Design the holder for the upright stone tube on a classroom robot. The tube is clear acrylic, 25 mm outside. Its height has to be set to a fraction of a millimetre at assembly, then stay put, and be easy to reset.

Use the tube's axis as datum, at the level of the pillar tops. Two brass pillars, 4.7 mm across flats and tapped M3, end there at x = 22.5, y = ±8. The tube runs from 23.4 mm below that level to 128.6 mm above it. Children will lean on the top with 5 N from any side while the base is held, which puts 0.64 N m into your part. Indoor use, 300 a year.

The tube must slide for setting and then be held by friction, so this is a split ring with a pinch screw. It is printed in PETG, flat and solid, so the ring's pull runs along the layers and not across them.

The bore is 25.1 mm and the ring 30 mm outside. Two ears, 8.5 mm high and split by 2.5 mm, take an M3 screw; a hexagonal pocket holds its nut, so one screwdriver tightens it.

A 5 mm plate joins the ring to the pillars with two countersunk screws. A solid joint would stop the ring from closing, so a 2 mm relief runs round part of it. It is cut through on one side only. Between the ring and the pillars it is a groove with a 3.5 mm floor, which passes the tube's moment to both screws. Pushed along their line, they share it as 643 / 16 = 40 N each; pushed across it, they pull with about 140 N each, as the lever is only half a pillar's width. The stress in the floor is to be tested.

The model, in build123d:

```python
"""Clamp."""

from math import acos, atan2, degrees, hypot
from build123d import *

ON_FLOOR = (Align.CENTER, Align.CENTER, Align.MIN)
M3_HEAD_D = 5.6
M3_NUT_AF = 5.5
M3_NUT_H = 2.4
COUNTERSINK_D = 6.3
TUBE_D = 25
CLAMP_T = 5
CLAMP_PLAY = 0.1
RING_D = 30
CLAMP_REACH, CLAMP_END_W, CLAMP_PILLAR_X, CLAMP_PILLAR_PITCH = 27.5, 25, 22.5, 16
RELIEF_W, RELIEF_FROM, RELIEF_TO, RELIEF_MOUTH_X = 2, -30, 90, 9.5
RELIEF_FLOOR_TO, RELIEF_FLOOR_T = 25, 3.5  # the relief's inner end is a groove, whose floor leads the tube's moment to both pillars
EAR_X, EAR_SIZE, EAR_SPAN, EAR_R, SLIT_W = -17.5, 8.5, 11, 2.5, 2.5
PRINTED_CLEAR, PRINTED_PLAY, PRINTED_CHAMFER, HEAD_SINK = 3.4, 0.3, 0.4, 1.5
CLAMP_PILLARS_OWN = [(CLAMP_PILLAR_X, side * CLAMP_PILLAR_PITCH / 2) for side in (-1, 1)]


def corners_near(sketch, *points):
    return [sketch.vertices().sort_by_distance(point)[0] for point in points]


def touch_angle(radius, point):
    """Where a tangent from the point touches a circle about the origin, on its left."""
    return degrees(atan2(point[1], point[0]) + acos(radius / hypot(*point)))


across = Plane(origin=(EAR_X, -EAR_SPAN / 2, EAR_SIZE / 2), x_dir=(1, 0, 0), z_dir=(0, -1, 0))  # the front ear's face
flank, relief = touch_angle(RING_D / 2, (CLAMP_REACH, CLAMP_END_W / 2)), (RING_D + RELIEF_W) / 2
with BuildPart() as clamp:
    with BuildSketch() as outline:
        with BuildLine():
            ring = CenterArc((0, 0), RING_D / 2, flank, 360 - 2 * flank)
            Polyline(ring @ 1, (CLAMP_REACH, -CLAMP_END_W / 2), (CLAMP_REACH, CLAMP_END_W / 2), ring @ 0)
        make_face()
        # the relief frees the rear of the ring, so that it bends round the tube
        SlotArc(Edge.make_circle(relief, Plane.XY, RELIEF_FLOOR_TO, RELIEF_TO), RELIEF_W, mode=Mode.SUBTRACT)
        fillet(corners_near(outline, (RELIEF_MOUTH_X, RING_D / 2)), 0.6)
    extrude(amount=CLAMP_T)
    with BuildSketch(Plane.XY.offset(RELIEF_FLOOR_T)):
        SlotArc(Edge.make_circle(relief, Plane.XY, RELIEF_FROM, RELIEF_FLOOR_TO), RELIEF_W)
    extrude(amount=CLAMP_T, mode=Mode.SUBTRACT)
    with BuildSketch(across) as ear:
        Rectangle(EAR_SIZE, EAR_SIZE)
        fillet(ear.vertices().group_by(Axis.Y)[-1], EAR_R)
    extrude(amount=-EAR_SPAN)
    bore = (TUBE_D + CLAMP_PLAY) / 2
    with Locations((0, 0, CLAMP_T)):
        CounterSinkHole(bore, bore + PRINTED_CHAMFER, counter_sink_angle=90)
    with Locations((EAR_X, 0)):
        Box(2 * EAR_SIZE, SLIT_W, EAR_SIZE, align=ON_FLOOR, mode=Mode.SUBTRACT)
    with Locations(across):
        CounterBoreHole(PRINTED_CLEAR / 2, (M3_HEAD_D + PRINTED_PLAY) / 2, HEAD_SINK)
    with BuildSketch(across.offset(-EAR_SPAN)):  # nut trap
        RegularPolygon((M3_NUT_AF + PRINTED_PLAY) / 2, 6, major_radius=False, rotation=30)
    extrude(amount=M3_NUT_H, mode=Mode.SUBTRACT)
    with Locations(*[(x, y, CLAMP_T) for x, y in CLAMP_PILLARS_OWN]):
        CounterSinkHole(PRINTED_CLEAR / 2, COUNTERSINK_D / 2, counter_sink_angle=90)

result = clamp.part
```
